This part carries a round concave mirror, 32 mm across, 6 mm thick and 12 g in mass, and lets it be tilted about two axes to aim the light in a spectrophotometer's monochromator. From the mirror's centre, in mm, three M3 x 16 adjusting screws come from behind at (-19, 14), (-19, -19) and (19, -19), through an upright 4 thick and a gap of 8 that holds a spring of 5 outside diameter round each, pushing with about 16 N. The screws must not reach past the mirror's rear plane, the room ends 26 above the centre, and stray light must not be reflected; with two in each instrument, 2,400 are needed a year.

The plate needs a flat face for the mirror and three threads in fixed places, so it is milled from aluminium 6061 bar and anodised black.

It is 5 mm thick. A 16 mm screw has passed 4 + 8 = 12 mm when it reaches the plate, so 4 mm of thread engages, eight turns of M3, and the tip ends 1 mm short of the mirror's plane.

The three screws form a right angle. The one at the corner acts as the pivot, and each of the others tilts the mirror about its own axis. With arms of 33 and 38 mm, one turn of 0.5 mm tilts it by 0.5/33 = 0.015 rad or 0.5/38 = 0.013 rad.

The outline, 50 x 45 mm, leaves 6 mm from each outer screw's centre to the edge, so the 5 mm springs bear fully on the back. It ends 20 mm above the mirror's centre, 6 mm inside the limit. The corners are rounded to 3 mm.

The model, in build123d:

```python
"""Mirror plate."""

from build123d import *

MIRROR_STAND_W = 50
TILT_SCREWS = [(-19, 14), (-19, -19), (19, -19)]
TILT_PLATE = 5
CUT = Mode.SUBTRACT
UP = (Align.CENTER, Align.CENTER, Align.MIN)
FLIP = Rot(180, 0, 0)


def spots(points, z=0, on=(Location(),), flip=False):
    """Places at points, at height z, in each of the frames."""
    return [frame * Pos(*tuple(p)[:2], z) * (FLIP if flip else Pos()) for frame in on for p in points]


def block(x, y, z, mode=Mode.ADD):
    with Locations((min(x), min(y), min(z))):
        Box(*(abs(b - a) for a, b in (x, y, z)), align=Align.MIN, mode=mode)


def disc(d, z0, z1, points=((0, 0),), mode=Mode.ADD):
    with Locations(*spots(points, z0)):
        Cylinder(d / 2, z1 - z0, align=UP, mode=mode)


def about(middle, width):
    return middle - width / 2, middle + width / 2


with BuildPart() as plate:
    block(about(0, MIRROR_STAND_W), (-25, 20), (0, TILT_PLATE))
    fillet(plate.edges().filter_by(Axis.Z), 3)
    disc(3, 0, TILT_PLATE, TILT_SCREWS, CUT)

result = plate.part
```
